Close a drone's battery case from above. Zero height is the joint; y = 0 is the rotors' middle, nose toward -y. The case below is 44.5 mm wide, from y = -123.5 to 25.5, with corners of 6 mm radius in front and 13 behind. It has a rebate 0.85 mm wide and 1.2 deep round the cells' room, and a cross wall centred at y = -108.9.

The cells' top is at 18.6. They can swell by 4.4 mm and must stay lightly pressed by a soft pad 10 mm thick. In the nose a contact board, 1.2 thick, lies at height zero. It must be held down and reached from in front by a reader's head 25 mm wide and 15 high. A flat lead, 5 mm tall, goes from there to the cells at x = 19.5, height 10.

A 20 mm strap pulls over the top. The roof is glossy and in plain view. Showers, outdoors. 6,000 pieces yearly.

The lid seals the cells, so its joint must weld and its skin must resist flame: PC-ABS V0, injection-moulded, with 1.8 mm walls. It is 28 mm high. That leaves 7.6 mm over the cells, which presses the pad, and 3.2 mm once they have swollen.

A tongue 0.8 mm thick and 1.2 deep runs round the cells' room, except at the flat lead's gap, and is welded into the rebate. A flat tongue would have nothing to melt and wouldn't weld tight, so its end carries a pointed ridge 0.3 mm high and 0.6 wide along its whole length. As the ridge melts, the lid comes down by 0.3 mm and the joint closes. The lid's part of the cross wall is 1.2 mm at its free edge and the nose bulkhead 1 mm, both thinner than the roof, so that the gloss shows less sink. Their roots are rounded. But half a degree of draft on each face thickens them to 1.7 and 1.4 mm at the roof, 92% and 80% of its 1.8 mm, where a glossy face allows about half. A plain roof would show both as sunken lines, so it has a groove 2 mm wide and 0.5 deep over each, at y = -108.6 and -115.8, to hide them. The grooves run out in the rounded edges. On the sides, for which the brief asks no gloss, faint lines will show.

The front has a window 28 mm wide and 18 high for the reader. The bulkhead behind it stops 1.2 mm above the joint, so it holds the contact board down and closes the pocket. A gap at the cross wall's side, up to 13.5, lets the flat lead through in a bed of sealant. The top edges have a 4.5 mm radius, which the strap can follow.

The part in build123d (millimetres):

```python
"""Pack lid."""

import math
from build123d import *

PACK_HALF, PACK_NOSE, PACK_TAIL, PACK_WALL, PACK_EDGE = 22.25, -123.5, 25.5, 1.8, 4.5
LID_H = 28
TONGUE_H = 1.2
TONGUE_T = 0.8
RIDGE_H, RIDGE_W, RIDGE_TIP_W = 0.3, 0.6, 0.1  # on the tongue's end; melts when the lid is welded
RIB_T = 1
WALL_ROOT_R, RIB_ROOT_R = PACK_WALL / 2, RIB_T / 2  # where the cross wall and the ribs meet the skin
LID_END = (0.6, 3.5, 15, 7)
NOSE_R = 6
TAIL_R = 13
WINDOW_W = 28
WINDOW_H = 18
BULKHEAD_Y = -115.8
CELL_SIZE = (38, 110, 7.3)
CELL_Y = -51
NOSE_FOAM = (36, 2, 40)
CROSS_Y = CELL_Y - CELL_SIZE[1] / 2 - NOSE_FOAM[1] - PACK_WALL / 2  # the wall that closes the cells' room in front
LID_CROSS_T = 1.2  # the lid's half of that wall, at its free edge; draft thickens it toward the roof
GROOVE_W, GROOVE_DEPTH = 2, 0.5  # in the roof, over the cross wall and the bulkhead
CONTACT_BOARD_T = 1.2
DATA_NOTCH = (18.3, 13.5)


def both_sides(half):
    """The corners of a symmetric outline from those of its right half."""
    return half + [(-x, y, r) for x, y, r in reversed(half)]


def outline(corners):
    """A face through corners (x, y, radius)."""
    with BuildSketch() as sketch:
        Polygon(*[(x, y) for x, y, _ in corners], align=None)
        for x, y, r in corners:
            if r:
                fillet(sketch.vertices().sort_by_distance((x, y, 0))[0], r)
    face = sketch.face()
    return face if face.normal_at().Z > 0 else -face


def pack_body(height, end, inset=0.0):
    """One half of the pack's skin, or with an inset the room in it, from the seam to height (negative for the case below)."""
    side, nose, tail, corner = end
    share, fore, aft = 1 - inset / abs(height), math.hypot(1, nose / height), math.hypot(1, tail / height)
    plans = [outline(both_sides([(PACK_HALF - inset - side * f, PACK_NOSE + inset * (fore if f else 1) + nose * f, NOSE_R - inset),
                                 (PACK_HALF - inset - side * f, PACK_TAIL - inset * (aft if f else 1) - tail * f, TAIL_R + (corner - TAIL_R) * f - inset)])) for f in (0, share)]
    with BuildPart() as part:
        loft([plans[0], Pos(0, 0, height * share) * plans[1]], ruled=True)
        fillet(part.edges().group_by(Axis.Z)[-1 if height > 0 else 0], PACK_EDGE - inset)
    return part.part


def cell_room(grow):
    """The plan of the cells' room at the seam. The lid's tongue runs round it, except at the data lead's gap, in the rebate of the case below."""
    half = PACK_HALF - PACK_WALL + grow
    return outline(both_sides([(half, CROSS_Y + PACK_WALL / 2 - grow, WALL_ROOT_R + grow), (half, PACK_TAIL - PACK_WALL + grow, TAIL_R - PACK_WALL + grow)]))


def weld_ridge():
    """The pointed ridge along the tongue's end. It melts into the floor of the rebate."""
    levels = ((RIDGE_TIP_W / 2, -TONGUE_H - RIDGE_H), (RIDGE_W / 2, -TONGUE_H))
    outside, inside = ([Pos(0, 0, z) * cell_room(TONGUE_T / 2 + way * half) for half, z in levels] for way in (1, -1))
    with BuildPart() as part:
        loft(outside, ruled=True)
        loft(inside, ruled=True, mode=Mode.SUBTRACT)
    return part.part


def nose_window():
    """The opening over the contacts, in the lid's front wall."""
    shape = outline(both_sides([(WINDOW_W / 2, 0, 0), (WINDOW_W / 2 - 0.5, WINDOW_H, 1.5)]))
    with BuildPart() as part:
        with BuildSketch(Plane.XZ.offset(-PACK_NOSE + 1)):
            add(shape)
        extrude(amount=-7.5)
    return part.part


def ribs(spans, height):
    """Drafted ribs (x, y, width, length, z of the free edge) that stand in a half of the skin."""
    with BuildPart() as part:
        for x, y, width, length, edge in spans:
            with BuildSketch(Plane.XY.offset(edge)):
                with Locations((x, y)):
                    Rectangle(width, length)
            extrude(amount=height - edge, taper=-0.5)
    return part.part


def ribbed_room(height, end, cross_t, thin_ribs):
    """The room in one half of the skin, less the cross wall and the ribs, each with rounded roots."""
    room, cross_wall = pack_body(height, end, PACK_WALL), ribs([(0, CROSS_Y + (PACK_WALL - cross_t) / 2, 2 * PACK_HALF, cross_t, 0)], height)
    with BuildPart() as part:
        add(room)
        for rib, radius in ((cross_wall, WALL_ROOT_R), (thin_ribs, RIB_ROOT_R)):
            add(rib, mode=Mode.SUBTRACT)
            fillet(part.edges(Select.NEW).filter_by(lambda edge: edge.center().Z / height > 0.25), radius)
    return part.part


def lid_ribs():
    """The bulkhead that backs the contacts' pocket and holds their board down."""
    return ribs([(0, BULKHEAD_Y, 2 * PACK_HALF, RIB_T, CONTACT_BOARD_T)], LID_H)


def roof_grooves():
    """The room of the grooves that hide where the gloss sinks over the cross wall and the bulkhead."""
    return ribs([(0, y, 2 * PACK_HALF, GROOVE_W, LID_H - GROOVE_DEPTH) for y in (CROSS_Y + (PACK_WALL - LID_CROSS_T) / 2, BULKHEAD_Y)], LID_H + 1)


def data_notch(depth):
    """The gap between the lid's cross wall and its side, where the data lead passes."""
    (start, height), foot = DATA_NOTCH, -TONGUE_H - RIDGE_H - 0.1  # clears the tongue and its ridge
    shape = outline([(start - 0.15, foot, 0), (PACK_HALF - PACK_WALL, foot, 0), (PACK_HALF - PACK_WALL, 0, 0),
                     (PACK_HALF - PACK_WALL - LID_END[0] * height / LID_H, height, 0), (start, height, 0)])
    with BuildPart() as part:
        with BuildSketch(Plane.XZ.offset(-CROSS_Y)):
            add(shape)
        extrude(amount=depth / 2, both=True)
    return part.part


skin, room = pack_body(LID_H, LID_END), ribbed_room(LID_H, LID_END, LID_CROSS_T, lid_ribs())
window, notch, tongue = nose_window(), data_notch(PACK_WALL + 2 * WALL_ROOT_R + 1), cell_room(TONGUE_T) - cell_room(0)
ridge, grooves = weld_ridge(), roof_grooves()
with BuildPart() as part:
    add(skin)
    add(room, mode=Mode.SUBTRACT)
    extrude(tongue, amount=TONGUE_H, dir=(0, 0, -1))
    add(ridge)
    add([window, notch, grooves], mode=Mode.SUBTRACT)

result = part.part
```
